Beside a row of strong magnets, the fixed run of a flat cable, 14 × 2 mm and standing on edge, has to be held against a channel wall without being crushed. From the shelf at the wall's foot, a step 4 mm deep rises 5.5 mm and carries the cable, which reaches up to 19.5 mm; a foam pad, 3 mm thick when free, lies over the cable, and two M3 × 12 screws, 14 mm apart and 3 mm above the shelf, come through wall and step from outside and end 4 mm beyond the step's face. A moving coil unit, with a circuit board at its end, passes 4.5 mm in front of the step's face, the corner at the shelf has a 0.4 mm radius, the room is dry, and 1,800 clamps are needed a year.

The clamp is a flat plate that bottoms on the step's face. Cable and step leave 2 mm for a 3 mm pad, so the foam is always squeezed by a third, however hard the screws are tightened.

The screws come from outside, and a nut inside could not be held, so the plate carries the threads itself. At 3.04 mm it gives M3 six turns, and leaves 1.5 mm to the passing circuit board. The screws' tips stand 1 mm out of it and leave only 0.5 mm to the coil unit, so longer screws must not be fitted. Stainless 304 takes such a short thread well, and the magnets do not snatch it while it is slid into place.

It is 24 mm long, and 19.1 mm high from 0.4 mm above the shelf, clear of the corner's radius, to the cable's top edge. It is laser cut, then drilled and tapped in a jig. The corners have a 1.5 mm radius, and the plate is tumbled so that no edge cuts the cable's jacket.

CAD program (build123d, mm):

```python
"""Cable clamp. Two screws from outside, on y = 0, draw its back, on z = 0, against the step's face, and its pad on to the flat cable's fixed run."""

from build123d import *

DIE_R = 0.4
SHELF_Z = 10  # the shelf at the wall's foot; all levels count from 10 below it, and the clamp ends DIE_R above it
FLAT_W = 14
FLAT_Z = 15.5
SHEET_R = 1.5
CLAMP_L = 24
CLAMP_T = 3.04
CLAMP_SCREW_PITCH = 14
CLAMP_SCREW_Z = 13


def row(count, pitch):
    return [(i - (count - 1) / 2) * pitch for i in range(count)]


def grid(xs, ys):
    return [(x, y) for x in xs for y in ys]


def between(u0, u1, v0, v1, mode=Mode.ADD):
    """A rectangle in the open sketch, by its four sides."""
    with Locations(((u0 + u1) / 2, (v0 + v1) / 2)):
        Rectangle(abs(u1 - u0), abs(v1 - v0), mode=mode)


def facing(way, points):
    """Hole mouths on a face that looks this way."""
    return Locations(*[Plane(p, z_dir=way) for p in points])


def on_top(z, points):
    return facing((0, 0, 1), [(x, y, z) for x, y in points])


sides = (-CLAMP_L / 2, CLAMP_L / 2, SHELF_Z + DIE_R - CLAMP_SCREW_Z, FLAT_Z + FLAT_W - CLAMP_SCREW_Z)
thickness = CLAMP_T
holes = grid(row(2, CLAMP_SCREW_PITCH), [0])

with BuildPart() as part:
    with BuildSketch() as sheet:
        between(*sides)
        fillet(sheet.vertices(), SHEET_R)
    extrude(amount=thickness)
    with on_top(thickness, holes):
        Hole(3 / 2)

result = part.part
```
